The top of a robot's base is a rainproof lid round a standing arm. It must come off without lifting the arm, so it is made as two halves that meet on the centreline. This is the left one; 100 are needed a year.

Datum: centre of the base; x to the right, y to the rear, z above ground.

- Walls below: 704 × 1,040 mm in plan, corner radius 65 mm, top edge at z = 501.
- Arm's foot: 196 mm across, at y = -240. A foam gasket under the lid closes the gap.
- Six M4 standoffs with tops at z = 521, at (-101, -474), (-10, -474), (-10, -346), (-10, 0), (-171, 285) and (-10, 466).
- Antenna: M12 stud at (-154, -246), with two screws for its cover 29 mm before and behind it.
- A rubber seal 1.3 mm thick is squeezed between the halves, and another like it between the lid's rim and the walls.
- Full sun: up to 55 °C, on a steel frame.

A large, shallow shell at 100 a year suits forming. I shape the whole lid over one tool from ABS, with a 4 mm wall, and then split it, so that the two halves match along the seam. The sides lean by 3° to release. Bare ABS turns brittle in the sun, so the sheet must have a cap layer of ASA on its outer face.

The top is flat at z = 525 and falls away toward the edges, so that rain runs off. The rim comes down to z = 502, just above the walls. Over each corner it swells by 7 mm, and water drips clear of the wall there. Half of a 200 mm opening goes round the foot, and the seam edge stops 0.5 mm short of the centreline for the seal.

Between its end screws, 940 mm apart, the ABS outgrows the steel by 940 × 0.000078 × 35 = 2.6 mm. The three front screws have 5 mm holes. The other three sit in slots of 4.5 × 9 mm, which let the rear slide.

The screw at y = 0 needs its slot too: from the first screws to there the ABS gains 474 × 0.000078 × 35 = 1.3 mm, and two 5 mm holes would give only 1 mm. A screw's 7.6 mm head doesn't cover a slot, so each slot gets a washer 16 mm across: after a slide of 2.6 mm, 2 × (4.5 + 2.6) = 14.2 mm must be covered against rain.

CAD program (build123d, mm):

```python
"""Left deck."""

import math
from collections import defaultdict
from functools import cache
from build123d import *

class Sizes:
    """The sizes of a set of like holes."""

    def __init__(self, at, d, depth, kind, blind, sink, pitch):
        self.at, self.d, self.depth, self.kind = at, d, depth, kind
        self.blind, self.sink, self.pitch = blind, sink, pitch


HALF_W, HALF_L, CORNER = 352, 520, 65
SKIN, SKIN_R, DRAFT = 4, 8, 3  # wall, edge radius and draft of the formed covers
SEAM_GAP = 1
DECK_Z, DECK_LOW, DECK_RIM_Z, DECK_W, DECK_L = 525, 502, 511, 292, 484
EAR, EAR_Y, EAR_RUN = 7, 400, 45  # the deck swells over each corner, and drips clear of the wall there
ARM_OPENING = 200
CONDUIT_AT = (102, -164)
GLAND_D = 34
DECK_SCREWS = {-1: [(-101, -474), (-10, -474), (-10, -346), (-171, 285), (-10, 0), (-10, 466)],
               1: [(101, -474), (171, 285), (10, 0), (10, 466)]}
DECK_SLOT = (9, 4.5)  # at the screws from the middle to the rear, each under a washer 16 across
POD_AT = (154, -246)
POD_SCREWS = (-29, 29)
ANTENNA_STUD = (12, 12)
ARM_Y = -240
PITCH = {3: 0.5, 4: 0.7, 5: 0.8, 6: 1, 8: 1.25, 10: 1.5}
CLEAR = {3: 3.4, 4: 4.5, 5: 5.5, 6: 6.6, 8: 9, 10: 11}
DOWN = (Align.CENTER, Align.CENTER, Align.MAX)


def slope(degrees):
    return math.tan(math.radians(degrees))


def corners(points):
    """Lines and arcs (start, end, centre) round points (u, v); a third number is a radius, or a chamfer if negative."""
    flat, cut = [Vector(p[0], p[1]) for p in points], []
    for k, p in enumerate(points):
        here, size = flat[k], p[2] if len(p) > 2 else 0
        a, b = (flat[k - 1] - here).normalized(), (flat[(k + 1) % len(flat)] - here).normalized()
        half = math.radians(a.get_angle(b)) / 2
        back = size / math.tan(half) if size > 0 else -size
        cut.append((here + a * back, here + b * back, here + (a + b).normalized() * size / math.sin(half) if size > 0 else None))
    runs = [run for k, c in enumerate(cut) for run in (c, (c[1], cut[(k + 1) % len(cut)][0], None))]
    return [run for run in runs if (run[1] - run[0]).length > 1e-6]


def shape(points, plane=Plane.XY):
    edges = [Edge.make_line(a, b) if c is None else Edge.make_three_point_arc(a, c + (a + b - c * 2).normalized() * (a - c).length, b)
             for a, b, c in corners(points)]
    return Face(Wire(edges)).moved(plane.location)


def holes(at, d, depth, kind="drill", blind=False, sink=0, pitch=None):
    """Like holes that run down the z of their places. kind: drill, tap, ream, or cut (by the cutter or laser that cuts the outline)."""
    return Sizes(at=list(at), d=d, depth=depth, kind=kind, blind=blind, sink=sink, pitch=pitch or PITCH.get(d))


def cut_holes(*sets):
    for h in sets:
        with Locations(*h.at):
            with Locations((0, 0, 0.5)):
                Cylinder(h.d / 2, h.depth + (0.5 if h.blind else 1), align=DOWN, mode=Mode.SUBTRACT)
            if h.kind == "tap" and h.blind:  # the core hole goes on under the thread
                Cylinder((h.d - h.pitch) / 2, h.depth + 2 * h.pitch, align=DOWN, mode=Mode.SUBTRACT)
            if h.sink:
                with Locations((0, 0, 0.5)):
                    Cone(h.d / 2, h.sink / 2 + 0.5, (h.sink - h.d) / 2 + 0.5, align=DOWN, mode=Mode.SUBTRACT)


def creases(part, inside):
    """The sharp edges of a part whose middles pass a test."""
    faces = defaultdict(list)
    for face in part.faces():
        for edge in face.edges():
            faces[edge].append(face)
    return [e for e, f in faces.items() if len(f) == 2 and inside(e @ 0.5) and f[0].normal_at(e @ 0.5).get_angle(f[1].normal_at(e @ 0.5)) > 2]


def block(x0, x1, y0, y1, z0, z1):
    return Solid.make_box(x1 - x0, y1 - y0, z1 - z0, Plane((x0, y0, z0)))


OVERRUN = 30  # the forming tools run on past the trim lines


@cache
def deck_body():
    low = DECK_LOW - OVERRUN / 2
    lean = (DECK_RIM_Z - low) * slope(DRAFT)
    w, l = HALF_W + lean, HALF_L + lean
    side = [(w + EAR, -l, CORNER + EAR), (w + EAR, -EAR_Y, 200), (w, EAR_RUN - EAR_Y, 200)]
    side += [(x, -y, r) for x, y, r in side[::-1]]
    with BuildPart() as body:
        extrude(shape(side + [(-x, -y, r) for x, y, r in side], Plane.XY.offset(low)), DECK_Z + 2 - low, taper=DRAFT)
        with BuildPart(mode=Mode.INTERSECT) as roof:
            for plane, flat, edge, mode in ((Plane.XZ, DECK_W, HALF_W, Mode.ADD), (Plane.YZ, DECK_L, HALF_L, Mode.INTERSECT)):
                eaves = DECK_Z - (DECK_Z - DECK_RIM_Z) * 1.4
                out = flat + (edge - flat) * 1.4
                extrude(shape([(-out, low), (out, low), (out, eaves), (flat, DECK_Z), (-flat, DECK_Z), (-out, eaves)], plane), 2 * HALF_L, both=True, mode=mode)
            fillet(creases(roof.part, lambda p: p.Z > eaves + 1), 2 * SKIN_R)
        fillet(creases(body.part, lambda p: p.Z > low + 1), SKIN_R - 1)
    return body.part


@cache
def forming_tool(body):
    """What lies inside a cover's wall."""
    return body().solid().offset_3d(None, -SKIN)


@cache
def skin(body):
    return body().solid() - forming_tool(body)


def deck_holes(side):
    pod = Pos(side * POD_AT[0], POD_AT[1], DECK_Z)
    return [holes([Pos(x, y, DECK_Z) for x, y in DECK_SCREWS[side] if (x, y) not in IN_SLOTS], 5, SKIN), holes([pod * Pos(0, y) for y in POD_SCREWS], CLEAR[3], SKIN),
            holes([pod], ANTENNA_STUD[0] + 0.4, SKIN, "cut")]


def deck_slots(side):
    with BuildSketch(Plane.XY.offset(DECK_Z - SKIN)) as slots:
        with Locations(*[at for at in DECK_SCREWS[side] if at in IN_SLOTS]):
            SlotOverall(*DECK_SLOT, rotation=90)
    return slots.sketch.faces()


def deck_notch():
    """Only the right half has it: it opens toward the seam, so that this half slides off past a fitting for the arm's cables."""
    (x, y), r = CONDUIT_AT, GLAND_D / 2 + 1.5
    return shape([(r, y - r, 5), (x + r, y - r, r), (x + r, y + r, r), (r, y + r, 5)], Plane.XY.offset(DECK_Z - SKIN))


@cache
def make_deck(side):
    with BuildPart() as deck:
        add(skin(deck_body))
        add(block(*sorted((side * SEAM_GAP / 2, side * 2 * HALF_W)), -2 * HALF_L, 2 * HALF_L, DECK_LOW, 2 * DECK_Z), mode=Mode.INTERSECT)
        cut_holes(holes([Pos(0, ARM_Y, DECK_Z)], ARM_OPENING, SKIN, "cut"), *deck_holes(side))
        extrude(deck_slots(side), 2 * SKIN, both=True, mode=Mode.SUBTRACT)
        if side > 0:
            extrude(deck_notch(), 2 * SKIN, both=True, mode=Mode.SUBTRACT)
    return deck.part


STANDOFF_SPOTS = DECK_SCREWS[-1] + DECK_SCREWS[1]
IN_SLOTS = [(x, y) for x, y in STANDOFF_SPOTS if y >= 0]

result = make_deck(-1)
```
